Cables pass through the middle of a greased robot joint, and this part keeps them apart from the grease and from a shaft spinning round them at 2100 rpm. It turns with the forearm, up to 190° each way at 425 °/s.

Datum: the front face of the joint's output; distances run rearward. The output has a recess 70 mm across and 4 mm deep, with an O-ring in its floor and a 52.5 mm bore behind it. The forearm bolts onto the face and has a matching recess, also 70 × 4 mm; it must be centred on the output. The fast shaft has a 54 mm bore from 9 to 56 mm. A fixed lip seal for a 52 mm shaft sits from 57 to 65 mm, and your part enters it from the front.

A plastic cable sleeve of 47.1 mm is pressed in from behind. Its collar stops on your rear end at 74 mm, and its 47.8 mm barb must spring open just in front of the datum. 400 a year.

Three jobs share one turned piece: a barrier, a seal track and a centring ring. I turn it from C45 tube, because the seal needs a track that can be hardened and ground. The rest is blackened.

The track is 52 mm across and the bore 47 mm, so the wall is 2.5 mm. That leaves 1 mm all round to the fast shaft. The rear end tapers to 48.4 mm over 5 mm, about 20°, so the seal's lip opens gently when the tube slides in from the front.

At the front is a ring of 70 mm less 0.04 mm play, 7.9 mm long. Half sits in the output and half in the forearm, so the same ring centres both. The bolted joint traps it against the O-ring, and the tube needs no screws of its own. Ring and track are ground together to run true. A ring of 8 mm fills the two 4 mm recesses with nothing to spare, and one that comes out slightly long holds the forearm off the output's face. So mine is 0.1 mm shorter. The O-ring stands 0.5 mm proud of its groove; it pushes the ring forward against the forearm and stays squeezed by 0.4 mm.

From the datum forward the bore opens to 49 mm, which gives the sleeve's barb a step to catch on. The barb stands 0.4 mm over the bore, and a chamfer of 0.25 mm, as on the tube's other edges, leaves only 0.15 mm to catch. So the step's edge is sharp, with no more than the burr taken off.

The model, in FreeCAD:

```python
"""Elbow cable tube. z runs forward along its axis; the datum, the front face of the joint's output, is at z = 270."""

import FreeCAD as App
import Part
from FreeCAD import Vector

LEAD_IN = 0.25  # this tube's chamfers; the usual chamfer is 0.5
PLAY = 0.04
SEAL_4_BORE = 52
SEAL_CONE = 1.8  # a shaft enters its lip seal on a cone of 20 to 25 degrees, this deep (DIN 3760)
OUTPUT_4_X = 270
TUBE_4_BORE = 47
TUBE_4_FLANGE = 70
TUBE_4_REAR = 196
TUBE_4_FRONT = OUTPUT_4_X + 3.9  # 0.1 short of the floor of the forearm's recess, so that the joint closes on its faces
BARB_ROOM_D = 49
BARB_ROOM_X = OUTPUT_4_X

bore = TUBE_4_BORE / 2
track = SEAL_4_BORE / 2
pilot = (TUBE_4_FLANGE - PLAY) / 2
barb_room = BARB_ROOM_D / 2

# The closed profile of the tube, as (radius, level)
TUBE_4 = [
    (bore + LEAD_IN, TUBE_4_REAR),
    (track - SEAL_CONE, TUBE_4_REAR),
    (track, TUBE_4_REAR + 5),
    (track, OUTPUT_4_X - 4),
    (pilot - LEAD_IN, OUTPUT_4_X - 4),
    (pilot, OUTPUT_4_X - 4 + LEAD_IN),
    (pilot, TUBE_4_FRONT - LEAD_IN),
    (pilot - LEAD_IN, TUBE_4_FRONT),
    # The barb's room: its mouth has the 0.25 chamfer, but the edge that holds the barb stays sharp
    (barb_room + LEAD_IN, TUBE_4_FRONT),
    (barb_room, TUBE_4_FRONT - LEAD_IN),
    (barb_room, BARB_ROOM_X),
    (bore, BARB_ROOM_X),
    (bore, TUBE_4_REAR + LEAD_IN),
]

points = [Vector(r, 0, level) for r, level in TUBE_4]
profile = Part.Face(Part.makePolygon(points + points[:1]))
tube = profile.revolve(Vector(0, 0, 0), Vector(0, 0, 1), 360)

result = tube
Part.show(result)
```
